- A hollow pivot on a robot's wrist. The tool-side housing swings round it, and a fast shaft turns inside it.
- Datum: the wrist's mid-plane, z = 0, z outward along the pivot axis.
- Wrist body: 92 mm pilot bore from z = 73 to 99, face at z = 99, six M6 on a 108 circle. Free room above the face: 136 mm across, up to z = 108 near the axis.
- Outside: bearing 70 × 100 × 16 at z = 44 to 60; seal 80 × 100 × 10 at z = 60 to 70. Swing speed 125°/s.
- Inside: bearings 47 × 17 at z = 43 to 60 and 72 × 17 at z = 76 to 93; a 72 × 8 seal ending at z = 105.
- A gear turns below z = 33, with a 42 mm hub up to z = 42.
- Load on the outer bearing: 9.4 kN rated, 16 kN in a crash. Oil on the inner side.
- 1,500 pieces a year.

The crash load sets the section. At the mouth of the pilot bore 16 kN acts 21 mm away, which is 336 N m on a ring of 80 mm outside and 64 mm inside, or 11 MPa. Strength is ample. C45 steel is chosen for stiffness and because a seal lip would wear a groove in bare aluminium. The lip rubs at only π × 80 × 125 / 360 = 87 mm/s, so the land needs no hardening.

Each outer diameter is larger than the last: 70 for the bearing, 80 for the seal, 91.96 for the pilot and 122 for the flange. The bores also open outward, from 43 to 47, 64 and 72 mm. The outer bearing therefore goes on from the inner end, and the shaft's bearings from the flange end.

Circlip grooves behind the two inner bearings hold them against their shoulders. The flange is 6 mm thick with six 6.6 mm holes, and ends at z = 105, below the room's limit.

CAD program (CadQuery, mm):

```python
"""Journal."""

import cadquery as cq

PLAY = 0.04
CLEAR = {3: 3.4, 4: 4.5, 5: 5.5, 6: 6.6, 8: 9, 10: 11, 12: 13.5, 16: 17.5}


def stepped(z, *steps, bore=False, edge=0.5):
    """The outline of steps (diameter, end) from z on, every outer corner chamfered."""
    cut, points = 2 * edge * (1 if bore else -1), []
    for k, (d, end) in enumerate(steps):
        free = [not 0 <= j < len(steps) or (steps[j][0] - d) * cut > abs(cut) ** 2 for j in (k - 1, k + 1)]
        points += [(d + cut, z), (d, z + edge)] if free[0] else [(d, z)]
        points += [(d, end - edge), (d + cut, end)] if free[1] else [(d, end)]
        z = end
    return points


B_HOLLOW_OUTER, B_HOLLOW_WIDTH = 47, 17  # needle roller bearing NA4906
B_TRANSFER_OUTER, B_TRANSFER_WIDTH = 72, 17  # cylindrical roller bearing NUP207 E
B_SWIVEL_BORE = 70  # ball bearing 61914
S_TRANSFER_WIDTH = 8  # rotary shaft seals
S_SWIVEL_BORE, S_SWIVEL_WIDTH = 80, 10
CLIPS = {47: (49.5, 1.75), 52: (55, 2), 62: (65, 2), 72: (75, 2.5)}  # DIN 472: groove diameter and thickness by bore
SHIM = 1
BEVEL_BACK = 42


def clip_groove(z, bore):
    d, thickness = CLIPS[bore]
    return cq.Workplane("XY", origin=(0, 0, z)).circle(d / 2).extrude(thickness + 0.1)


CHEEK_FLOOR = -99
SWIVEL_Y0 = -70
CARRIER_NOSE = BEVEL_BACK - 1
JOURNAL_RING = (6, 108, 6)  # a ring of screws: count, circle, m
JOURNAL_PILOT, JOURNAL_FLANGE = 92, 6
GEAR_SEAT = BEVEL_BACK + SHIM  # from a mitre gear's apex to what its shim bears on
JOURNAL_TOP = JOURNAL_FLANGE - CHEEK_FLOOR
TRANSFER_COLLAR = JOURNAL_TOP - S_TRANSFER_WIDTH - 4
TRANSFER_BEARING = TRANSFER_COLLAR - B_TRANSFER_WIDTH
SWIVEL_SEAL, HOLLOW_CLIP = -SWIVEL_Y0 - S_SWIVEL_WIDTH, GEAR_SEAT + B_HOLLOW_WIDTH

outside = stepped(CARRIER_NOSE, (B_SWIVEL_BORE, SWIVEL_SEAL), (S_SWIVEL_BORE, -SWIVEL_Y0 + 3), (JOURNAL_PILOT - PLAY, -CHEEK_FLOOR), (122, JOURNAL_TOP))
inside = stepped(CARRIER_NOSE, (43, GEAR_SEAT), (B_HOLLOW_OUTER, HOLLOW_CLIP + 6), (64, TRANSFER_BEARING), (B_TRANSFER_OUTER, JOURNAL_TOP), bore=True)
count, circle, m = JOURNAL_RING

result = (
    cq.Workplane("XZ")
    .polyline([(d / 2, z) for d, z in outside + inside[::-1]])
    .close()
    .revolve(360, (0, 0, 0), (0, 1, 0))
    .cut(clip_groove(TRANSFER_COLLAR, B_TRANSFER_OUTER))
    .cut(clip_groove(HOLLOW_CLIP, B_HOLLOW_OUTER))
    .faces(">Z")
    .workplane(origin=(0, 0, JOURNAL_TOP))
    .polarArray(circle / 2, 0, 360, count)
    .hole(CLEAR[m], JOURNAL_FLANGE)
)
```
